Four type N antenna sockets sit on the survey boat's deck, each held by four M3 screws. The deck is 3 mm ASA and too soft for threads, so each socket needs a backing underneath. That makes 600 a year.

Measured from the deck's underside on the socket's axis: the screws stand on an 18.3 mm square and reach 4.2 mm in. The socket's body, 15 mm in diameter, also reaches 4.2 mm in, followed by a thinner tail with the coaxial lead. The flange outside is 25.4 mm square.

A rod antenna 355 mm tall may stand on the socket. Allow for someone catching its tip with 20 N. The deck is often wet, and water must not creep in along the screws. Nobody can hold a nut there after assembly.

The rod is a long lever: 20 N at 355 mm make 7.1 N m. The flange tips about its edge, and the two far screws lie 21.9 mm from it, so they share 325 N, about 160 N each. M3 in aluminium carries that over 4.2 mm of thread.

I take a 28 mm square of 6061, sawn from flat bar 10 mm thick and bonded to the deck. A 16 mm bore passes the socket's body with 0.5 mm all round. Between the bore and each thread, and from thread to edge, over 3 mm of metal remain.

The four M3 threads are blind, 5.5 mm deep, with the core drilled to 6.75 mm. That leaves a closed floor, so water on a screw stops there. Bore and threads are made in one jig to match the flange, and the block is anodised.

CAD program (CadQuery, mm):

```python
"""Antenna backing, drawn upside down: z = 0 is the face bonded to the deck's underside, and z runs down into the boat."""

import cadquery as cq

PITCH = {3: 0.5, 4: 0.7, 6: 1}
N_HOLES = 18.3
N_BORE = 16
N_BACKING = 28
SOCKET_BACKING_T = 10
SOCKET_BACKING_TAPPED = 5.5


def drilled(d, depth):
    """The depth to which a blind thread's core is drilled."""
    return depth + 2.5 * PITCH[d]


side = N_BACKING
holes = N_HOLES
bore = N_BORE

result = (
    cq.Workplane("XY")
    .box(side, side, SOCKET_BACKING_T, centered=(True, True, False))
    .faces("<Z")
    .workplane(origin=(0, 0, 0))
    .hole(bore)
    .faces("<Z")
    .workplane(origin=(0, 0, 0))
    .rarray(holes, holes, 2, 2)
    .cboreHole(3 - PITCH[3], 3, SOCKET_BACKING_TAPPED, depth=drilled(3, SOCKET_BACKING_TAPPED))
)
```
